Users see a valve's position through this cover, as a red 8.4 mm pin rises inside it to 24.1 mm above its foot, and they screw the control plug onto its M16 x 0.75 outside thread. From the foot and the pin's axis, the foot sits in a 25.3 mm wide, 1 mm deep recess from 16 mm in front to 14 behind, with a 6.7 mm wide bay on to 18.8 behind for the rear screw's boss, over 2.9 mm tapping screws reaching 7.5 mm up, 12.5 mm in front and 15.5 behind; a 19 mm wide board stands from 10 to 11.6 mm behind, 25 mm high; and the socket points backwards at 16.5 mm height, ends 33.5 mm behind and holds a keyed contact insert, 13.4 mm wide and 3 mm thick, 9 mm inside its mouth. Plugging in pushes the insert forward with 50 N, at up to 80 °C; the top may stand 63 mm high, and 1,500 are needed a year.

The cover must be clear and also carry a thread, so I mould it in polycarbonate. At 1,500 a year the tool pays. Its halves part through the socket's axis, so they form the outside thread without an unscrewing core.

Walls are about 2 mm, but the socket's threaded nose has only 1.1 mm, and about 0.6 mm under the thread's root, so the plug's nut may be tightened by hand only. The hollow is 25.5 mm high, which leaves 1.4 mm over the raised pin and 0.5 mm over the board. 

The insert goes in from outside and rests on a shoulder, where the bore narrows from about 13.5 to 11.5 mm. The plug's 50 N then bears on roughly 35 mm², or 1.4 MPa, and doesn't load the board behind. A half-round key at the bottom of the bore lets the plug in one way only.

The same push tips the hood about its front edge and pulls on the rear screw with 50 x 16.5 / 31.5 = 26 N. Its hole, under the socket, stops 2.5 mm short of the bore.

The front screw's hole ends 12 mm up, 4.5 mm beyond the screw's tip, which leaves 1.9 mm of wall. At the hollow's full 25.5 mm it would come out through the sloping front, 16.5 mm up, where dirt can fall in.

The part in build123d (millimetres):

```python
"""Hood. Clear cover through which the pin is seen; the control plug's nut screws onto its socket."""

from math import radians, tan
from build123d import *

EDGE = 0.5  # radius on the hollow's edges
DRAFT = 1
TOP_Z = 201
TOP_T = 11
BONNET_Z = TOP_Z + TOP_T
BONNET_T = 15
BARREL_H = 61
LID_T = 17
BARREL_Z = BONNET_Z + BONNET_T
LID_Z = BARREL_Z + BARREL_H
BASE_H = 13
BASE_Z = LID_Z + LID_T
HOOD_W, HOOD_FRONT, HOOD_BACK, HOOD_H, HOOD_KNEE, HOOD_RIDGE = 25, -16, 14, 27.5, 12, -4
HOOD_WALL, HOOD_SUNK = 2, 1
HOOD_Z = BASE_Z + BASE_H - HOOD_SUNK
BOSS_D, BOSS_Y, BOSS_HOLE, FRONT_HOLE_DEPTH = 6.4, -12.5, 2.4, 12  # the hole ends inside the sloping front
REAR_BOSS_Y, REAR_BOSS_H, REAR_HOLE_DEPTH = 15.5, 12, 8.3  # under the socket
BOARD_Y = 10
SOCKET_Z, SOCKET_END, SOCKET_D = 333.5, 33.5, 17
SOCKET_THREAD = 16
SOCKET_THREAD_L = 5.5
SOCKET_RIB_D, SOCKET_RIB_Y, SOCKET_RIB_W = 20, 23, 1.5
SOCKET_BORE, SOCKET_DEEP, SOCKET_KEY_W, SOCKET_THROAT = 13.8, 9, 2.2, 11.5
INSERT_T = 3
INSERT_Y = SOCKET_END - SOCKET_DEEP - INSERT_T
UP = (Align.CENTER, Align.CENTER, Align.MIN)
DOWN = (Align.CENTER, Align.CENTER, Align.MAX)


def half_section(*corners):
    """Sketch to revolve about Z, from corners (diameter, z) or (diameter, z, chamfer)."""
    with BuildSketch() as section:
        Polygon(*[(d / 2, z) for d, z, *_ in corners], align=None)
        for d, z, size in (corner for corner in corners if len(corner) == 3):
            chamfer(section.vertices().sort_by_distance((d / 2, z, 0))[0], size)
    return Plane.XZ * section.face()


def hood_room():
    """The hollow of the hood, open below, with the front boss left standing, and the holes of both screws."""
    lean, inset = tan(radians(DRAFT)), HOOD_WALL * tan(radians(22))
    front, back, roof = HOOD_FRONT + HOOD_WALL, HOOD_BACK - HOOD_WALL + 0.1, HOOD_H - HOOD_WALL
    with BuildPart() as room:
        with BuildSketch():
            with Locations((0, (front + back) / 2)):
                Rectangle(HOOD_W - 2 * HOOD_WALL, back - front)
        extrude(amount=roof, taper=DRAFT)
        with BuildSketch(Plane.YZ):
            Polygon((front, HOOD_KNEE - inset), (HOOD_RIDGE + inset, roof), (front, roof), align=None)
        extrude(amount=HOOD_W, both=True, mode=Mode.SUBTRACT)
        fillet(room.edges().filter_by(lambda edge: edge.center().Z > 1), EDGE)
        with BuildSketch():
            SlotCenterPoint((0, HOOD_FRONT), (0, BOSS_Y), BOSS_D)
        extrude(amount=roof, taper=-DRAFT, mode=Mode.SUBTRACT)
        for y, depth in ((BOSS_Y, FRONT_HOLE_DEPTH), (REAR_BOSS_Y, REAR_HOLE_DEPTH)):
            with Locations((0, y)):
                Cone(BOSS_HOLE / 2, BOSS_HOLE / 2 - depth * lean / 2, depth, align=UP)
    return room.part


def socket_neck():
    """The outside of the socket, along z: two ribs and the threaded nose."""
    nose, flank = SOCKET_END - SOCKET_THREAD_L, 0.3
    ribs = [corner for z in (SOCKET_RIB_Y, nose - SOCKET_RIB_W) for corner in
            ((SOCKET_D, z), (SOCKET_RIB_D, z + flank), (SOCKET_RIB_D, z + SOCKET_RIB_W - flank), (SOCKET_D, z + SOCKET_RIB_W))]
    with BuildPart() as neck:
        revolve(half_section((0, BOARD_Y), (SOCKET_D, BOARD_Y), *ribs, (SOCKET_THREAD, nose), (SOCKET_THREAD, SOCKET_END), (0, SOCKET_END)))
    return neck.part


def socket_room():
    """The bore of the socket, less the key that lets the plug in one way only. Its floor is the shoulder that takes the plug's push on the insert."""
    length, throat, lean = SOCKET_END - INSERT_Y, INSERT_Y - BOARD_Y, tan(radians(0.6 * DRAFT))
    with BuildPart() as room:
        with Locations(Location((0, INSERT_Y, SOCKET_Z - HOOD_Z), (-90, 0, 0))):
            Cone(SOCKET_BORE / 2 - length * lean, SOCKET_BORE / 2, length, align=UP)
            Cone(SOCKET_THROAT / 2 - throat * lean, SOCKET_THROAT / 2, throat, align=DOWN)
            with Locations((0, SOCKET_BORE / 2)):  # key
                Cone(SOCKET_KEY_W / 2, SOCKET_KEY_W / 2 - length * lean, length, align=UP, mode=Mode.SUBTRACT)
    return room.part


with BuildPart() as hood:
    with BuildSketch(Plane.YZ) as side:
        Polygon((HOOD_FRONT, -2), (HOOD_BACK, -2), (HOOD_BACK, HOOD_H), (HOOD_RIDGE, HOOD_H), (HOOD_FRONT, HOOD_KNEE), align=None)
        fillet(side.vertices().filter_by(lambda v: v.Y > 0), HOOD_WALL)
    extrude(amount=HOOD_W / 2, both=True, taper=DRAFT)
    fillet(hood.edges().group_by(Axis.X)[0] + hood.edges().group_by(Axis.X)[-1], 1)
    split(bisect_by=Plane.XY)
    with Locations(Location((0, 0, SOCKET_Z - HOOD_Z), (-90, 0, 0))):
        add(socket_neck())
    with BuildSketch():
        SlotCenterPoint((0, HOOD_BACK), (0, REAR_BOSS_Y), BOSS_D)
    extrude(amount=REAR_BOSS_H)
    add([hood_room(), socket_room()], mode=Mode.SUBTRACT)

result = hood.part
```
